The rear wall of a rover's electronics box carries a hinged lid, the emergency stop button and the aerial.

Seen from outside, x runs to the right from the middle and y up from the hinge line.
- Side walls are bonded to its ends at x = ±43.5; a 3 mm floor is bonded to its inner face at the bottom, y = -50.5.
- The lid's rail starts at y = 0.3.
- Two friction hinges at x = ±26, each with two M2 x 6 screws into this wall, 12 mm apart, at y = -4.6. The leaves are 0.7 mm thick. Together the hinges hold 60 N mm.
- Stop button: M16 x 1 neck at (-12, -33.5), for walls up to 6 mm, struck by hand.
- Aerial socket: 1/4-36 thread at (24, -33.5).
- Sun, dew and spray. 500 a year.

The small hinge screws settle the thickness. With 6 mm of plastic, about 4.8 mm of each M2 screw finds thread below its countersink, and the stop button's neck still fits. Opening the lid heels each leaf on its lower edge, 2.9 mm below the screws, and loads each screw with only 60 / 2.9 / 4 = 5.2 N, so tapped plastic holds without inserts. The same thickness stiffens the wall against a hand striking the button, and offers broad edges for bonding.

I choose ASA because it stands up to sunlight and bonds well. At 500 a year a flat panel is routed from 6 mm sheet, then drilled and tapped for the hinges; no mould is needed. It must not be laser-cut: ASA melts and chars at the edges, and gives off hydrogen cyanide.

The panel is 87 mm wide and 50.2 mm high. It ends 0.3 mm below the hinge line, so the lid's rail moves free of it. Left open, the 0.6 mm slit between the two would let spray into the box along the whole wall. So I have a self-adhesive EPDM lip strip, 9.5 x 1.5 and 87 mm long, stuck along the top of the wall's inner face, with 4 mm of its width on the wall and its lip 5 mm up behind the rail; the rail opens outward and up, away from it. The button has a 16.2 mm hole and the aerial a 6.5 mm one, 36 mm apart.

CAD program (FreeCAD, mm):

```python
"""Box rear."""

import FreeCAD as App
import Part
from FreeCAD import Vector

SHEET = 2
DECK_Z = 130
PLATE_Z = DECK_Z + SHEET  # top of the plain plate on the deck
M2_SINK = 3
BOX_W = 93
PANEL = 3
END_PANEL = 6
LID_GAP = 0.6
INNER_W = BOX_W - 2 * PANEL
HINGE_X = 26
HINGE_Z = 182.5
LEAF_HOLE = (4.6, 6)
HINGE_SCREWS = [s * HINGE_X + t * LEAF_HOLE[1] for s in (1, -1) for t in (1, -1)]
STOP_X = 12
STOP_Z = 149
STOP_HOLE = 16.2
AERIAL_X = -24
AERIAL_Z = 149
SMA_HOLE = 6.5
REAR_HOLES = [(-AERIAL_X, AERIAL_Z - HINGE_Z, SMA_HOLE), (-STOP_X, STOP_Z - HINGE_Z, STOP_HOLE)]


def panel(x0, x1, y0, y1, thickness, holes=()):
    """A flat blank on z = 0."""
    part = Part.makeBox(x1 - x0, y1 - y0, thickness, Vector(x0, y0, 0))
    for x, y, d in holes:
        part = part.cut(Part.makeCylinder(d / 2, thickness, Vector(x, y, 0)))
    return part


width = INNER_W
z0 = PLATE_Z
z1 = HINGE_Z - LID_GAP / 2  # a lip strip stuck inside closes the gap to the lid's rail
side = -1
holes = REAR_HOLES

part = panel(-width / 2, width / 2, z0 - HINGE_Z, z1 - HINGE_Z, END_PANEL, holes)
for x in HINGE_SCREWS:
    top = Vector(x, side * LEAF_HOLE[0], END_PANEL)
    down = Vector(0, 0, -1)
    hole = Part.makeCylinder(1, END_PANEL, top, down)
    sink = Part.makeCone(M2_SINK / 2, 0, M2_SINK / 2, top, down)
    part = part.cut(hole.fuse(sink))

result = part
Part.show(result)
```
